A robot's forearm rolls about its long axis, carries the wrist and houses its two motors. From the elbow reducer's Ø62 output face (eight M4 and a 4 mm pin on Ø46, a Ø35 cable bush in the middle) the wrist axis lies 325 mm ahead; there a barrel Ø105 and 78 wide, with a Ø82 nose reaching 84 mm out, swings 120° each way on two Ø76 carriers, each seated 47.5 mm from the centre line with six M3 on Ø84. The motors, 40 mm square and 98 long, lie crosswise 142.5 mm behind the wrist axis, one 21 mm above centre and one below, on plates 43 mm out with four M4 each; a 72 × 76 mm panel with four M3 sits 46 mm above centre and 46 ahead of the output face, and a plug holder takes two M4 109 mm ahead. Each side has a cover on five M3, and two M5 on top, 170 mm ahead and 50 apart, take tooling. A 3 mm pin 42 mm ahead of the wrist axis clocks the left carrier. Two pin holes set the joints' zero: 6 mm in the root, 39 mm right of centre and 39 below, and 3 mm at the right carrier, 42 mm behind the wrist axis. The worst load at rest is 11 kg at 515 mm, indoors; 500 a year.

At the root the load gives 11 × 9.81 × 0.515 = 56 N m, which an end wall 11.5 mm thick, 7 mm under the screws, and a body 114 mm deep carry easily. Pockets, fork and bosses in one piece call for a casting: A356 in sand, cast flat with one core.

The fork is cast 86 mm wide, and its bearing bosses are faced to 80, so the barrel has 1 mm each side. The fork's back wall stands 56 mm behind the wrist axis at mid height and leans back to 87 mm near its edges, because the nose swings in there at 120°.

The screws to the reducer lie deep inside. A Ø55 port through the back wall lets a long driver reach all eight on their Ø46 circle. Both sides are open pockets for the belts, with rims milled 57 mm from the centre line. A rib inside carries the plug holder.

The model, in build123d:

```python
"""Forearm. X runs ahead along its roll axis, J4, from the elbow's axis; Y points left and Z up. The reducer's output face lies at x = 120, and the wrist axis, J5, at x = 445."""

import math
from functools import cache
from typing import NamedTuple
from build123d import *

FOREARM = 445
STOCK = 2.5  # left on a casting for the cutter
DRAFT = math.tan(math.radians(1.2))
CAST_EDGE = 2  # the radius or bevel of a casting's bare edges
LEAD = 0.5  # lead-in of bores and spigots
PITCH = {3: 0.5, 4: 0.7, 5: 0.8, 6: 1, 8: 1.25, 10: 1.5, 12: 1.75, 16: 2}
TAP_DRILL = {3: 2.5, 4: 3.3, 5: 4.2, 6: 5, 8: 6.8, 10: 8.5, 12: 10.2, 16: 14}
CLEAR = {3: 3.4, 4: 4.5, 5: 5.5, 6: 6.6, 8: 9}
TUBE_HALF = 57
TUBE_CORNER = 30
J4_SEAT = 101
ROOT_FACE, ROOT_WALL, BODY_REAR, BODY_ARC = 117, 10, 187, 13
FORK_HALF, CHEEK_BOSS_R, CHEEK_BOSS_Y = 43, 50, 40
NOTCH = [(0, 389), (16, 387), (58, 358)]  # height, and x of the fork's back wall
SIDE_SCREWS = [(216, -51), (216, 51), (370, -51), (370, 51), (FOREARM + 51, 0)]
PANEL_X = 166
PANEL_L = 72
PANEL_W = 76
PANEL_LOW = 46
TOP_BOSS_X, TOP_BOSS_Y, TOP_BOSS, TOP_BOSS_HIGH = 290, 25, 15, 59
SLEEVE_SEAT, SLEEVE_PILOT, SLEEVE_D, SLEEVE_PCD = 47.5, 76, 91, 84
FORK_WALL, PORT_SEAT, PORT_BORE, PORT_D = 364, 368, 55, 59  # the port behind the wrist, through which a driver reaches the forearm's screws
RIB_X, RIB_Y, RIB_SCREWS_Z = 229, -7, -26  # carries the wrist harness's plugs
BELT_PLATE_SEAT = 43
BELT_PLATE_SCREWS = [(x, z) for x in (259, 335) for z in (9, 37)]
UNIT_OUT = 19
UNIT_OUT_D = 62
UNIT_OUT_PCD = 46
BUSH_D, BUSH_FLANGE, BUSH_FLANGE_T = 35, 38, 1.5  # the cable bush in the end wall
TIE_HALF = 11
TIE_SCREWS = [(0, -5.5), (0, 5.5)]
ZERO_PIN, WRIST_PIN, J4_ZERO, J5_ZERO = 6, 3, (-39, -39), (-42, 0)
UP = (Align.CENTER, Align.CENTER, Align.MIN)


def polar(r, angle):
    return r * math.cos(math.radians(angle)), r * math.sin(math.radians(angle))


def ring(pcd, count, start=0):
    return [polar(pcd / 2, start + 360 * k / count) for k in range(count)]


def corners(x, y):
    return [(x, y), (-x, y), (-x, -y), (x, -y)]


def facing(way, at, x=0, y=0, z=0):
    """The plane whose normal points that way, at that place along the axis. On the X planes its own x and y run along Y and Z, on the Y planes along X and Z."""
    sign, axis = (1 if way[0] == "+" else -1), way[1]
    origin = {"X": (at, y, z), "Y": (x, at, z), "Z": (x, y, at)}[axis]
    return Plane(origin, x_dir={"X": (0, sign, 0), "Y": (-sign, 0, 0), "Z": (1, 0, 0)}[axis], z_dir=[sign * (axis == a) for a in "XYZ"])


def outline(points):
    """A face through corners (x, y) or (x, y, radius)."""
    stops = []
    for before, here, after in zip(points[-1:] + points[:-1], points, points[1:] + points[:1]):
        p = Vector(*here[:2])
        if len(here) == 2 or not here[2]:
            stops.append([p])
            continue
        a, b = (Vector(*before[:2]) - p).normalized(), (Vector(*after[:2]) - p).normalized()
        half = math.radians(a.get_angle(b)) / 2
        stops.append([p + a * (here[2] / math.tan(half)), p + (a + b).normalized() * (here[2] / math.sin(half) - here[2]), p + b * (here[2] / math.tan(half))])
    edges = []
    for here, after in zip(stops, stops[1:] + stops[:1]):
        if len(here) == 3:
            edges.append(Edge.make_three_point_arc(*here))
        if (after[0] - here[-1]).length > 1e-6:
            edges.append(Edge.make_line(here[-1], after[0]))
    face = Face(Wire(edges))
    return face if face.normal_at().Z > 0 else -face


def panel(x0, x1, y0, y1, r=0):
    return outline([(x0, y0, r), (x1, y0, r), (x1, y1, r), (x0, y1, r)])


def section(x0, x1, below, above, r):
    """A rounded section whose sides lean in from the parting line y = 0 by the draft."""
    return outline([(x1, 0), (x1 - above * DRAFT, above, r), (x0 + above * DRAFT, above, r), (x0, 0), (x0 + below * DRAFT, -below, r), (x1 - below * DRAFT, -below, r)])


def lofted(sections, ruled=False):
    return Solid.make_loft([s.outer_wire() for s in sections], ruled)


def spun(points, at=Plane.XY):
    """The outline (radius, height, corner radius), revolved about the plane's normal."""
    return Solid.revolve(at * (Plane.XZ * outline(points)), 360, Axis(at.origin, at.z_dir))


def prism(face, at, high):
    return Solid.extrude(at * face, at.z_dir * high)


def between(axis, low, high, pull="Y", reach=150):
    """The slab from low to high along an axis, with draft on both faces: it is that thick at reach from the parting."""
    along, up = (Vector(*[a == b for b in "XYZ"]) for a in (axis, pull))
    at, over = Plane((0, 0, 0), x_dir=along, z_dir=along.cross(up)), reach * DRAFT
    return prism(section(low - over, high + over, 300, 300, 0), at.offset(-600), 1200)


def seam(both, *bodies):
    """The edges along which the faces of these bodies meet."""
    skins = [Compound(body.faces()) for body in bodies]
    return [e for e in both.edges() if all(skin.distance_to(e.position_at(t)) < 0.01 for t in (0.3, 0.7) for skin in skins)]


class Facing(NamedTuple):
    """A face milled flat: all that stands over the plane within the outline goes."""
    name: str
    at: Plane
    shape: Face
    high: float = 7

    def solids(self):
        return [prism(self.shape, self.at, self.high)]


class Pocket(NamedTuple):
    """A pocket whose floor is the plane."""
    name: str
    at: Plane
    shape: Face
    high: float
    tool: float = 20

    def solids(self):
        return [prism(self.shape, self.at, self.high)]


class Seat(NamedTuple):
    """A round recess whose floor is the plane. rough: the hole that is there already; a fit has a lead-in at its mouth; back: a face that looks away from the spindle."""
    name: str
    at: Plane
    d: float
    high: float
    rough: float = 0
    fit: bool = False
    back: bool = False

    def solids(self):
        r, mouth = self.d / 2, [(self.d / 2, self.high - LEAD), (self.d / 2 + LEAD, self.high)]
        return [spun([(0, 0), (r, 0), *(mouth if self.fit else [(r, self.high)]), (0, self.high)], self.at)]


class Holes(NamedTuple):
    """Holes down from the plane. kind: drill, tap, ream, flat (a counterbore or spot face) or bore (a counterbore that fits); over: metal above the plane."""
    name: str
    at: Plane
    points: list
    d: float
    deep: float
    kind: str = "drill"
    through: bool = False
    over: float = 0

    @property
    def drill(self):
        return {"tap": TAP_DRILL.get(self.d), "ream": round(self.d, 1) - 0.2, "bore": self.d - 0.3}.get(self.kind, self.d)

    @property
    def drilled(self):
        """How deep the drill's full diameter goes."""
        if self.kind == "tap":
            return self.deep + PITCH[self.d] * (4 if self.through else 2)
        return self.deep + (self.kind == "ream") + 0.5 * self.through

    def solids(self):
        r, core = self.d / 2, self.drill / 2
        if self.kind in ("flat", "bore"):
            end = [(0, -self.deep)]
        else:
            end = [(core, -self.deep)] * (core < r) + [(core, -self.drilled)] * (self.drilled > self.deep) + [(0, -self.drilled - core * math.tan(math.radians(20)))]
        one = spun([(0, self.over), (r, self.over), (r, -self.deep), *end])
        return [one.moved(self.at.location * Pos(x, y)) for x, y in self.points]


def machine(cuts):
    """Takes each machined feature out of the part being built."""
    for cut in cuts:
        add(cut.solids(), mode=Mode.SUBTRACT)


def side_outline(inset=0.0):
    """The forearm's side: round at the fork's tips, an arc at the rear."""
    half = TUBE_HALF - inset
    with BuildSketch() as side:
        with BuildLine():
            ThreePointArc((FOREARM, -half), (FOREARM + half, 0), (FOREARM, half))
            Line((FOREARM, half), (BODY_REAR + BODY_ARC + inset / 2, half))
            ThreePointArc((BODY_REAR + BODY_ARC + inset / 2, half), (BODY_REAR + inset, 0), (BODY_REAR + BODY_ARC + inset / 2, -half))
            Line((BODY_REAR + BODY_ARC + inset / 2, -half), (FOREARM, -half))
        make_face()
        fillet(side.vertices().group_by(Axis.X)[0], max(9 - inset, 2))
    return side.sketch.face()


def fork_gap(half, grow=0.0):
    rows = [(-z, x) for z, x in NOTCH[:0:-1]] + NOTCH
    return lofted([Pos(0, 0, z) * panel(x - 1.15 * grow, FOREARM + 90, -half - grow - abs(z) * DRAFT, half + grow + abs(z) * DRAFT, 10 + grow) for z, x in rows], True)


SIDES = [("+Y", 1), ("-Y", -1)]


def on_side(side, points):
    """Points (x, z) of the left side, on that side's plane; the right side is the left one turned over about J4."""
    return [(-side * x, side * z) for x, z in points]


@cache
def forearm_skin():
    body, gap = (prism(side_outline(), facing("-Y", 70), 140) & between("Y", -TUBE_HALF - 1.5, TUBE_HALF + 1.5, "Z", TUBE_HALF)).solid(), fork_gap(FORK_HALF)
    fork = body.cut(gap).solid()
    with BuildPart() as skin:
        add(fork.fillet(CAST_EDGE, seam(fork, body, gap)))
        add(prism(section(-TUBE_HALF + 0.1, TUBE_HALF - 0.1, TUBE_HALF - 0.4, TUBE_HALF - 0.4, TUBE_CORNER), facing("+X", ROOT_FACE - 6), 100) & between("X", ROOT_FACE - 1.5, 300, "Z", TUBE_HALF))
        add(Solid.make_cylinder(CHEEK_BOSS_R, 100, facing("+Y", -50, x=FOREARM)).cut(fork_gap(CHEEK_BOSS_Y - STOCK)).solids())
        for y in (-TOP_BOSS_Y, TOP_BOSS_Y):
            extrude(facing("+Z", TUBE_HALF - 1, x=TOP_BOSS_X, y=y) * panel(-TOP_BOSS / 2, TOP_BOSS / 2, -TOP_BOSS / 2, TOP_BOSS / 2, 3), TOP_BOSS_HIGH - TUBE_HALF + 2.5, taper=3)
    return skin.part


def panel_opening():
    return panel(PANEL_X - 29, PANEL_X + 29, -31.5, 32, 3)


@cache
def forearm_room():
    web, inner = BELT_PLATE_SEAT + 2, TUBE_HALF - 6
    with BuildPart() as room:
        add(prism(panel(-inner, inner, -inner, PANEL_LOW - 8, 24), facing("+X", ROOT_FACE + ROOT_WALL + 1.5), 76))
        add(prism(panel(-35, 35, -inner, inner, 5), facing("+X", FORK_WALL), PANEL_X + PANEL_L / 2 + 6 - FORK_WALL))
        add(prism(panel(-35, 35, -inner, PANEL_LOW - 8, 5), facing("+X", 190), 30))
        for way, side in SIDES:
            with BuildPart():  # the belt's pocket, with windows for the motors and the harness
                add(prism(side_outline(6), facing("-Y", web + 25 if side > 0 else -web), 25))
                add(prism(panel(352, 520, -60, 60), facing("-Y", web + 5 if side > 0 else -web + 1), 6), mode=Mode.SUBTRACT)
                with Locations(*[facing("+Y", 0, x=x + 3 * (z == 0), z=1.06 * z) for x, z in SIDE_SCREWS]):
                    Cylinder(8, 160, mode=Mode.SUBTRACT)
                for x0, x1, half in ((RIB_X - 21, RIB_X + 21, 42), (267, 327, 44)):
                    add(prism(panel(x0, x1, -half, half, 5), facing("-Y", web + 2 if side > 0 else -33), web - 31))
        add(fork_gap(FORK_HALF - 4, 6), mode=Mode.SUBTRACT)
        add(Solid.make_cylinder(SLEEVE_PILOT / 2 - STOCK, 120, facing("+Y", -60, x=FOREARM)))
        add(spun([(0, FORK_WALL - 2), (PORT_BORE / 2, FORK_WALL - 2), (PORT_BORE / 2, PORT_SEAT), (PORT_D / 2, PORT_SEAT), (PORT_D / 2, NOTCH[0][1] + 2), (0, NOTCH[0][1] + 2)], facing("+X", 0)))
        add(prism(panel(-TIE_HALF, TIE_HALF, -inner - 5, RIB_SCREWS_Z + 6, 4), facing("+Y", RIB_Y + 2, x=RIB_X), -11), mode=Mode.SUBTRACT)
        with Locations(*[(TOP_BOSS_X, y, inner - 3) for y in (-TOP_BOSS_Y, TOP_BOSS_Y)]):
            Cylinder(7, 6, align=UP, mode=Mode.SUBTRACT)
        add(prism(panel_opening(), Plane.XY.offset(30), 35))
        add(Solid.make_cylinder(15, 30, facing("+X", ROOT_FACE - 9)))
    return room.part


PANEL_SCREWS = corners(PANEL_L / 2 - 4, PANEL_W / 2 - 4)
RIB_SCREWS, J4_DOWEL = [(x, RIB_SCREWS_Z) for _, x in TIE_SCREWS], polar(UNIT_OUT_PCD / 2, 22.5)


def forearm_cuts():
    root, out = facing("-X", ROOT_FACE), J4_SEAT + UNIT_OUT
    cuts = []
    for way, side in SIDES:
        face, seat, web = facing(way, side * TUBE_HALF), facing(way, side * SLEEVE_SEAT, x=FOREARM), facing(way, side * BELT_PLATE_SEAT)
        (x0, z0), (x1, z1) = on_side(side, [(250, -1), (347, 45)])
        cuts += [Facing("cover face", face, panel(*sorted(-side * x for x in (ROOT_FACE + 62, FOREARM + 62)), -60, 60)),
                 Seat("sleeve seat", seat, SLEEVE_D + 1, TUBE_HALF - SLEEVE_SEAT, SLEEVE_PILOT - 2 * STOCK),
                 Seat("sleeve pilot", seat.offset(-10), SLEEVE_PILOT, 10, SLEEVE_PILOT - 2 * STOCK, fit=True),
                 Seat("cheek face", facing(SIDES[side > 0][0], side * CHEEK_BOSS_Y, x=FOREARM), 2 * CHEEK_BOSS_R + 3, STOCK + 1.5, SLEEVE_PILOT, back=True),
                 Holes("sleeve screws", seat, ring(SLEEVE_PCD, 6, 30), 3, SLEEVE_SEAT - CHEEK_BOSS_Y, "tap", True),
                 Holes("sleeve dowel" if side > 0 else "zero pin", seat, [J5_ZERO], WRIST_PIN, SLEEVE_SEAT - CHEEK_BOSS_Y, "ream", True),
                 Pocket("motor plate face", web, panel(*sorted((x0, x1)), *sorted((z0, z1)), 5), 3, 8),
                 Holes("motor plate screws", web, on_side(side, BELT_PLATE_SCREWS), 4, 9, "tap", True),
                 Holes("cover screws", face, on_side(side, SIDE_SCREWS), 3, 6.5, "tap")]
    bosses, rib = facing("+Z", TOP_BOSS_HIGH, x=TOP_BOSS_X), facing("+Y", RIB_Y, x=RIB_X)
    return [*cuts,
            Pocket("plug plate face", rib, panel(-TIE_HALF - 6, TIE_HALF + 6, RIB_SCREWS_Z - 9, RIB_SCREWS_Z + 13, 8), STOCK, 12),
            Holes("plug plate screws", rib, RIB_SCREWS, 4, 9, "tap", True),
            Facing("root face", root, panel(-60, 60, -60, 60)),
            Seat("J4 pilot", facing("-X", out), UNIT_OUT_D, out - ROOT_FACE, 30, fit=True),
            Seat("guide bush flange", facing("-X", out + BUSH_FLANGE_T), BUSH_FLANGE + 0.2, BUSH_FLANGE_T, 30),
            Seat("guide bush seat", facing("-X", ROOT_FACE + ROOT_WALL + 3), BUSH_D, ROOT_WALL - BUSH_FLANGE_T, 30, fit=True),
            Seat("bolt seat", facing("+X", ROOT_FACE + ROOT_WALL), UNIT_OUT_PCD + 10, 2, BUSH_D, back=True),
            Holes("J4 bolts", facing("-X", out), ring(UNIT_OUT_PCD, 8), CLEAR[4], ROOT_WALL - 1, through=True),
            Holes("J4 dowel", facing("-X", out), [(-J4_DOWEL[0], J4_DOWEL[1])], 4, ROOT_FACE + ROOT_WALL + 2 - out, "ream", True),
            Holes("zero pin", root, [(-J4_ZERO[0], J4_ZERO[1])], ZERO_PIN, ROOT_WALL + 2, "ream", True),
            Pocket("panel recess", facing("+Z", PANEL_LOW, x=PANEL_X), panel(-PANEL_L / 2 - 0.5, PANEL_L / 2 + 0.5, -PANEL_W / 2 - 0.5, PANEL_W / 2 + 0.5, 4.5), TUBE_HALF - PANEL_LOW + 1, 8),
            Holes("panel screws", facing("+Z", PANEL_LOW, x=PANEL_X), PANEL_SCREWS, 3, 6, "tap"),
            Facing("boss faces", bosses, panel(-12, 12, -36, 36), 3),
            Holes("tooling threads", bosses, [(0, -TOP_BOSS_Y), (0, TOP_BOSS_Y)], 5, 7, "tap")]


with BuildPart() as forearm:
    add(forearm_skin())
    add(forearm_room(), mode=Mode.SUBTRACT)
    machine(forearm_cuts())

result = forearm.part
```
